Sixteen flat lithium cells stand in two rows of eight, and need a plate at each end of the stack so that two tensioned bands can hold them together. Take the feet of the cells as datum.

A stack's end face is 297 mm wide, with cells 130 mm high and already covered by insulating film. The bands are PET, 16 mm wide and 0.8 mm thick, at heights of 30 and 100 mm. The finished block weighs about 17 kg. It is lowered into its case from above, and must be lifted out again for repair, with no room for fingers beside it. Between stack and case wall there are 7.7 mm for plate, band and a soft 5 mm foam sheet.

Later a flat cover is laid on at 139.8 mm, level with the heads of the terminal screws; it can be notched. 400 a year, dry inside the case.

The plate has three jobs: spread the bands' pull, lift the block and support the cover's ends. A flat blank does them all. I cut it by laser from 3 mm aluminium 5052, about 0.34 kg; the same plate in steel would weigh nearly 1 kg. With the band it takes 3.8 mm, so the foam is squeezed by about 1 mm and holds the block firmly.

It is as wide as the stack, 297 mm, so the bands turn at its edges and not on the cells. Left sharp from the laser, these edges could cut the tensioned bands, which also hold the cells while the block is lifted. So the two upright edges of its outer face are milled to a radius of 1 mm, and all others are deburred. Its top edge is at 139.8 mm, where the cover rests on it.

Two ears, 24 mm wide, rise 12 mm above that edge, each over the middle of a cell row. A 10 mm hole in each takes a hook. The four holes of a block share 17 kg, some 42 N each, so 7 mm of metal beside the hole is plenty. The ears' corners are rounded by 8 mm.

The part in FreeCAD (millimetres):

```python
"""End plate, drawn lying flat: its width runs along x and its height along y. Origin in the middle of its foot, level with the cells' feet; the cell cover lies on its top edge."""

import FreeCAD as App
import Part
from FreeCAD import Vector

SIDES = (-1, 1)  # the two cell rows, along x
BUTTON_HEAD = {4: (7.6, 2.2), 6: (10.5, 3.3)}  # across, high
CASE_T = 1.5
CELL = (27, 148, 130)
ROW_GAP = 1
END_PLATE_T = 3
LIFTING_EAR = 24
LINK_T = 2
POLE_H = 3
POLE_WASHER = (6.4, 14, 1.5)  # DIN 6796, drawn pressed flat; it is 2 high when free
INSULATION = 2
ROW_PITCH = CELL[1] + ROW_GAP
PACK_W = ROW_PITCH + CELL[1]
CELL_Z = CASE_T + INSULATION
POLE_Z = CELL_Z + CELL[2] + POLE_H
COVER_Z = POLE_Z + LINK_T + POLE_WASHER[2] + BUTTON_HEAD[6][1]  # on the pole screws

top = COVER_Z - CELL_Z
plate = Part.makeBox(PACK_W, top, END_PLATE_T, Vector(-PACK_W / 2, 0, 0))

ears = []
holes = []
for way in SIDES:
    x = way * ROW_PITCH / 2
    ear = Part.makeBox(LIFTING_EAR, LIFTING_EAR, END_PLATE_T, Vector(x - LIFTING_EAR / 2, top - LIFTING_EAR / 2, 0))
    corners = [e for e in ear.Edges if e.BoundBox.ZLength > END_PLATE_T / 2]
    ears.append(ear.makeFillet(8, corners))  # the block is lowered and lifted by these
    holes.append(Part.makeCylinder(5, END_PLATE_T + 2, Vector(x, top, -1)))
plate = plate.multiFuse(ears).removeSplitter()
for hole in holes:
    plate = plate.cut(hole)

bends = [
    e
    for e in plate.Edges
    if abs(abs(e.CenterOfMass.x) - PACK_W / 2) < 1e-4 and abs(e.CenterOfMass.z - END_PLATE_T) < 1e-4
]
plate = plate.makeFillet(1, bends)  # the tensioned bands turn here; all other edges are deburred

result = plate
Part.show(result)
```
